Four long screws clamp a servo motor together: front shield, housing and rear shield, all aluminium. Datum: the face under the head, in the front shield.

- Head pit: 9.5 mm across, 6 mm deep. The machine's flat face closes it, so nothing may stand out.
- Clearance holes of 5.5 mm run from 0 to 121 mm.
- The rear shield is tapped M5 right through, from 121 to 132 mm; the screw may not come out behind.
- Clamping force about 3 kN each, at 3 N m of tightening.
- It must stay tight through years of starts and stops, and survive heating from 20 to 90 °C. Aluminium outgrows steel by 11.4 × 10⁻⁶ per kelvin.
- Damp surroundings.

Needed: 40,000 a year.

Stock M5 screws don't come this long, and 40,000 a year pays for heading tools. The screw is cold headed from 23MnB4, thread rolled, tempered to class 8.8 and zinc plated.

It is 130 mm long, so 9 mm of thread engages in the aluminium and the end stays 2 mm inside the rear face. The socket head is 8.5 mm across and 5 mm high, 1 mm below the machine's face.

The shank is left at 4.5 mm, the size on which the thread is rolled. At 3 kN it stretches about 0.11 mm, so a few hundredths of settling cost only part of the clamp. Heating to 90 °C adds at most 121 × 11.4 × 10⁻⁶ × 70 = 0.10 mm. That raises the force to about 5.6 kN, or 395 MPa in the thread, below the 580 MPa proof stress. The thread is 16 mm long and starts 7 mm before the tapped hole.

The part in build123d (millimetres):

```python
"""Tie screw. A special, longer than stock screws of its size.

z = 0 is the face under the head, with the head above it; the brief's depths run down from there, as negative z.
"""

import math
from build123d import *

TIE_D = 5
TIE_L = 130
TIE_SHANK, TIE_THREAD_L = 4.5, 16  # the shank stays at the size on which the thread is rolled
CAP_HEAD = {4: (7, 3), 5: (8.5, 4)}  # socket heads: diameter and key


def rounding(before, corner, after):
    """Start, middle and end of the arc at a corner (x, y, radius)."""
    at, radius = Vector(corner[:2]), corner[2]
    u, v = (Vector(before[:2]) - at).normalized(), (Vector(after[:2]) - at).normalized()
    half = math.radians(u.get_angle(v)) / 2
    return [at + u * radius / math.tan(half), at + (u + v).normalized() * radius * (1 / math.sin(half) - 1), at + v * radius / math.tan(half)]


def outline(*corners):
    """A face through corners (x, y) or (x, y, radius)."""
    bends = [rounding(corners[k - 1], c, corners[(k + 1) % len(corners)]) if len(c) == 3 else [Vector(c)] for k, c in enumerate(corners)]
    edges = []
    for bend, following in zip(bends, bends[1:] + bends[:1]):
        if len(bend) == 3:
            edges.append(Edge.make_three_point_arc(*bend))
        if (following[0] - bend[-1]).length > 1e-6:
            edges.append(Edge.make_line(bend[-1], following[0]))
    face = Face(Wire(edges))
    return face if face.normal_at().Z > 0 else -face


def section(*corners):
    """A half section through corners (r, z), to be revolved about z."""
    return Plane.XZ * outline(*corners)


def inside_cut(corners):
    return section((0, corners[0][1]), *corners, (0, corners[-1][1]))


def shank(size, length):
    tip = 0.12 * size
    return [(size / 2 - tip, -length), (size / 2, tip - length), (size / 2, 0)]


def make_cap_screw(size, length, stem=None):
    head, key = CAP_HEAD[size]
    with BuildPart() as screw:
        revolve(inside_cut([*(stem or shank(size, length)), (head / 2, 0), (head / 2, 0.9 * size), (0.45 * head, size)]), Axis.Z)
        with BuildSketch(Plane.XY.offset(size)):
            RegularPolygon(key / 2, 6, major_radius=False)
        extrude(amount=-size / 2, mode=Mode.SUBTRACT)
    return screw.part


run_out = TIE_THREAD_L - TIE_L

result = make_cap_screw(TIE_D, TIE_L, [(TIE_D / 2, -TIE_L), (TIE_D / 2, run_out), (TIE_SHANK / 2, run_out), (TIE_SHANK / 2, 0)])
```
